In a robot's turning base, a hollow gear shaft passes the motor's torque on to a reducer. Heights are from its lower end. Two sealed ball bearings, 90 × 115 × 13 mm, carry it at 0–13 and 67–80 mm, their inner rings turning with it. Three spur gears of the reducer (module 1.5, 42 teeth, 20°) mesh with it at 15–27 mm, on centres 92.25 mm from the axis. A driven wheel, 16 mm thick with a 95 mm bore and eight holes for M5 screws on a 107 mm circle, sits on it from 48 mm up. A fixed cable tube of 70 mm diameter runs through the middle and must not be touched. Peak torque is 171 N m, speed about 680 rpm, in grease. We need 300 a year.

The centre distance and the 42-tooth gears fix 81 teeth: 1.5 × (81 + 42) / 2 = 92.25 mm. At 171 N m each of the three meshes carries 171 / 0.06075 / 3 = 0.94 kN, roughly 120 MPa at the tooth root, but the flanks roll all day, so I take 16MnCr5 and case-harden it. It is turned from hollow bar, since a 76 mm bore runs right through and leaves 3 mm round the tube. The wall under the bearings is still 7 mm.

Above the teeth the body is 117 mm across, just under their root of 117.75, so the hob runs out freely. That body ends at 48 mm in a shoulder for the wheel, with eight M5 threads in its face and a close 95 mm register above. Both bearing seats are 90.02 mm, a light press for rings that turn with the shaft, and are ground after hardening together with the register. The teeth are 14 mm wide, 2 mm more than their mates.

The model, in CadQuery:

```python
"""Centre gear. Heights are those in the turret, the robot's turning base: the gear's lower end is z = 281."""

import math
import cadquery as cq


def polar(r, angle):
    return r * math.cos(math.radians(angle)), r * math.sin(math.radians(angle))


CENTRE_BEARING = (90, 115, 13)  # 6818
CENTRE_BEARING_TOP = 361
SLIP = 0.03  # taken off a shaft or spigot that is pushed in by hand
JOURNAL_GRIP = 0.02
EDGE = 0.8
BACKLASH = 0.06  # modules, taken off each gear's teeth

BORE = 76
MODULE, TEETH = 1.5, 81
SUN_Z = (296, 310)
WHEEL_Z = 329  # seat of the driven wheel
CENTRE_BEARING_Z = (SUN_Z[0] - 2 - CENTRE_BEARING[2], CENTRE_BEARING_TOP - CENTRE_BEARING[2])
WHEEL_BORE, WHEEL_SCREWS = 95, (5, 107, 8)
TAP_DRILL, THREAD_DEPTH, DRILL_DEPTH = 4.2, 11, 13.4

# Involute spur teeth, 20 degrees, with a tooth on +X
pitch = MODULE * TEETH / 2
tip = MODULE * (TEETH + 2) / 2
root = MODULE * (TEETH - 2.5) / 2
base = pitch * math.cos(math.radians(20))


def involute(r):
    a = math.acos(base / r)
    return math.tan(a) - a


def half(r):
    """Half the angle that a tooth takes up at radius r."""
    return math.degrees((math.pi / 2 - BACKLASH) / TEETH + involute(pitch) - involute(r))


def flank_point(k, side, f):
    r = root + (tip - root) * f
    return polar(r, 360 * k / TEETH + side * half(r))


# The turned blank, with a chamfer on each corner that stands out
journal = (CENTRE_BEARING[0] + JOURNAL_GRIP) / 2
collar, collar_edge = 97 / 2, 2 / 3
body = 117 / 2
seat = (WHEEL_BORE - SLIP) / 2
bore = BORE / 2
bottom, top = CENTRE_BEARING_Z[0], CENTRE_BEARING_TOP

blank = (
    cq.Workplane("XZ")
    .polyline([
        (bore + EDGE, bottom),
        (journal - EDGE, bottom), (journal, bottom + EDGE),
        (journal, SUN_Z[0] - 2),
        (collar - collar_edge, SUN_Z[0] - 2), (collar, SUN_Z[0] - 2 + collar_edge),
        (collar, SUN_Z[0]),
        (tip - EDGE, SUN_Z[0]), (tip, SUN_Z[0] + EDGE),
        (tip, SUN_Z[1] - EDGE), (tip - EDGE, SUN_Z[1]),
        (body, SUN_Z[1]),
        (body, WHEEL_Z - EDGE), (body - EDGE, WHEEL_Z),
        (seat, WHEEL_Z),
        (seat, CENTRE_BEARING_Z[1] - EDGE), (seat - EDGE, CENTRE_BEARING_Z[1]),
        (journal, CENTRE_BEARING_Z[1]),
        (journal, top - EDGE), (journal - EDGE, top),
        (bore + EDGE, top), (bore, top - EDGE),
        (bore, bottom + EDGE),
    ])
    .close()
    .revolve(360, (0, 0, 0), (0, 1, 0))
)

# Wheel screws: tapped holes, drilled deeper than the thread
drill_r, thread_r = TAP_DRILL / 2, WHEEL_SCREWS[0] / 2
screw_hole = (
    cq.Workplane("XZ")
    .polyline([
        (0, -DRILL_DEPTH - 0.6 * drill_r), (drill_r, -DRILL_DEPTH),
        (drill_r, -THREAD_DEPTH), (thread_r, -THREAD_DEPTH),
        (thread_r, 0), (0, 0),
    ])
    .close()
    .revolve(360, (0, 0, 0), (0, 1, 0))
)
screw_holes = (
    cq.Workplane("XY", origin=(0, 0, WHEEL_Z))
    .polarArray(WHEEL_SCREWS[1] / 2, 180 / WHEEL_SCREWS[2], 360, WHEEL_SCREWS[2])
    .eachpoint(lambda loc: screw_hole.val().moved(loc), True)
)

# The gaps between the teeth, joined by a ring outside the tips
gaps = cq.Workplane("XY", origin=(0, 0, SUN_Z[0])).circle(tip + 1).moveTo(*flank_point(0, -1, 0))
for k in range(TEETH):
    gaps = (
        gaps
        .spline([flank_point(k, -1, f) for f in (0.15, 0.5, 1)], includeCurrent=True)
        .lineTo(*flank_point(k, 1, 1))
        .spline([flank_point(k, 1, f) for f in (0.5, 0.15, 0)], includeCurrent=True)
    )
    if k < TEETH - 1:
        gaps = gaps.lineTo(*flank_point(k + 1, -1, 0))
gaps = gaps.close().extrude(SUN_Z[1] - SUN_Z[0])

result = blank.cut(screw_holes).cut(gaps)
```
